A crew hooks a loop of rope over this part to lift an underwater vehicle, with 600 N as the design load, straight up. It sits on top of a square aluminium post, 32 mm wide, that has four M4 threads, 12 mm deep, on a 21 mm square. The vehicle's body lies 14 mm below the top of the post, which is the room for the rope. Wet rope, sand and salt water wear on it. One per vehicle, 100 a year.

Rope should go on and off quickly with gloves, so the part has two open horns and no eye. It is a flat plate of 6 mm 316, laser cut, drilled, tumbled so that its edges don't cut the rope, and passivated. Aluminium would wear under sandy rope.

The middle is 31 square and covers the post's top without standing over its edges. Four 4.5 mm holes match the threads; M4 x 16 screws reach 10 mm into them, with 150 N on each in an even lift.

The horns are 11 wide and reach 30 mm from the centre, 14 beyond the post. If a careless loop hangs all 600 N on the tip of one horn, its root sees 600 x 14.5 / 66 mm³ = 132 MPa, below the steel's yield of about 205. Radii of 3 mm ease the inner corners at the roots.

The model, in CadQuery:

```python
"""Lifting cleat."""

import cadquery as cq

SIDES = (1, -1)
CLEARANCE = {3: 3.4, 4: 4.5, 5: 5.5, 6: 6.6, 8: 9}


def corners(u, v):
    return [(i * u, k * v) for i in SIDES for k in SIDES]


STEEL_T = 6  # the plate's thickness
CLEAT_SCREWS = corners(10.5, 10.5)

result = (
    cq.Workplane("XY")
    .rect(60, 11)
    .extrude(STEEL_T)
    .union(cq.Workplane("XY").rect(31, 31).extrude(STEEL_T))
    .edges("|Z and (not (>Y or <Y))")
    .fillet(3)
    .edges("|Z and (>Y or <Y)")
    .fillet(4)
    .faces(">Z")
    .workplane(origin=(0, 0, STEEL_T))
    .pushPoints(CLEAT_SCREWS)
    .hole(CLEARANCE[4])
)
```
